- Closes the middle of a press membrane over the port through which air enters and leaves behind it.
- Datum: the drum's axis and the plane of a round seam, 130 mm in radius. Half of this seam joins the moving membrane, the other half a strip that is clamped to the drum's end from 135 mm radius outward.
- A perforated steel guard covers the port. Its flat top, about 60 mm in radius, stands 23.8 mm from the datum toward the drum's inside. Its flank widens to a rim of 120 mm radius.
- Air at up to 1.5 bar lifts the part off the guard. A vacuum of up to 0.3 bar draws it back on.
- No air may pass to the fruit.
- Touches must; hot caustic wash.
- 20 a year.

Vacuum presses this piece on the guard's top with 0.03 × π × 60² = 340 N, again and again. It should lie there without being strained, so it is drawn into a shallow dish that already fits over the guard, then trimmed at its rim.

The dish has a flat of 65 mm radius, a little wider than the guard's top. From there a cone runs out to the seam at 130 mm and rises 23.8 mm. From centre to rim this takes 134 mm of cloth. A flat disc has 130 mm and would have to stretch by 3% each time.

I use polyester fabric coated with polyurethane on both faces, 1.2 mm thick, which can be seamed by high-frequency welding. The piece is a full circle without holes. Screws pass only through the clamped cloth outside it, so the cloth over the port stays tight.

High-frequency welding needs a lap of about 20 mm. If all pieces ended edge to edge at 130 mm, there would be none, and outside the seam only 5 mm are free before the clamp. So the lap lies inside the seam: this piece ends at 130 mm, and I ask the designers of the membrane and the strip to cut their cloth 20 mm longer toward the middle, to lie on its rim on the fruit's side.

The model, in FreeCAD:

```python
"""Membrane tongue. Its rim is seamed to the moving membrane and to the clamped strip, which both lie 20 mm over it on the fruit's side; it covers the air port, which opens behind it.
z runs along the drum's axis from the drum's middle toward the port, and the functions below call it x. The seam's plane lies at z = 2168.3."""

import FreeCAD as App
import Part
from FreeCAD import Vector
from math import asin, cos, pi, sin, sqrt

DRUM_R = 1000  # inside
SHELL_HALF = 1750
HEAD_FLANGE, KNUCKLE_R, CROWN_R = 35, 200, 2000  # torispherical head, DIN 28011
MEMBRANE_T, MEMBRANE_HEM = 1.2, 20
BOW_R = 150
PORT_GUARD_R = 110
PORT_GUARD_TOP_R = 60
PORT_GUARD_H = 25
KNUCKLE_X = SHELL_HALF + HEAD_FLANGE
CROWN_ARC = asin((DRUM_R - KNUCKLE_R) / (CROWN_R - KNUCKLE_R))
CROWN_X = KNUCKLE_X - (CROWN_R - KNUCKLE_R) * cos(CROWN_ARC)  # centre of the crown's sphere
KNUCKLE_END = HEAD_FLANGE + KNUCKLE_R * (pi / 2 - CROWN_ARC)  # along the inside, from the girth weld
SIDES = (-1, 1)  # the drum's left and right ends; the air port is in the right one


def turn(profile):
    """A round body about z from (radius, z) points."""
    points = [Vector(r, 0, z) for r, z in profile]
    face = Part.Face(Part.makePolygon(points + points[:1]))
    return face.revolve(Vector(0, 0, 0), Vector(0, 0, 1), 360)


def crown_x(r, out=0):
    """Where the head's inside, or a face so far outside it, lies at radius r."""
    return CROWN_X + sqrt((CROWN_R + out) ** 2 - r ** 2)


def run_to(r):
    """Length along the inside of a head from the girth weld to radius r."""
    return KNUCKLE_END + CROWN_R * (CROWN_ARC - asin(r / CROWN_R))


def meridian(run, out=0):
    """(x, radius) so far along the inside of a head, and so far outside it."""
    if run <= HEAD_FLANGE:
        return SHELL_HALF + run, DRUM_R + out
    if run <= KNUCKLE_END:
        a = (run - HEAD_FLANGE) / KNUCKLE_R
        return KNUCKLE_X + (KNUCKLE_R + out) * sin(a), DRUM_R - KNUCKLE_R + (KNUCKLE_R + out) * cos(a)
    a = CROWN_ARC - (run - KNUCKLE_END) / CROWN_R
    return CROWN_X + (CROWN_R + out) * cos(a), (CROWN_R + out) * sin(a)


NOTCH_RUNS = {end: run_to(BOW_R - end * MEMBRANE_HEM) for end in SIDES}


def tongue_line(out):
    """(radius, x) from the seam over the port guard to the middle. The thickness is set off along the axis, so the cone is drawn 1.1 thick; the cloth has 1.2."""
    top = crown_x(PORT_GUARD_R) - PORT_GUARD_H + out
    return [meridian(NOTCH_RUNS[1], out)[::-1], (PORT_GUARD_TOP_R + 5, top), (0, top)]


result = turn(tongue_line(0) + tongue_line(-MEMBRANE_T)[::-1])
Part.show(result)
```
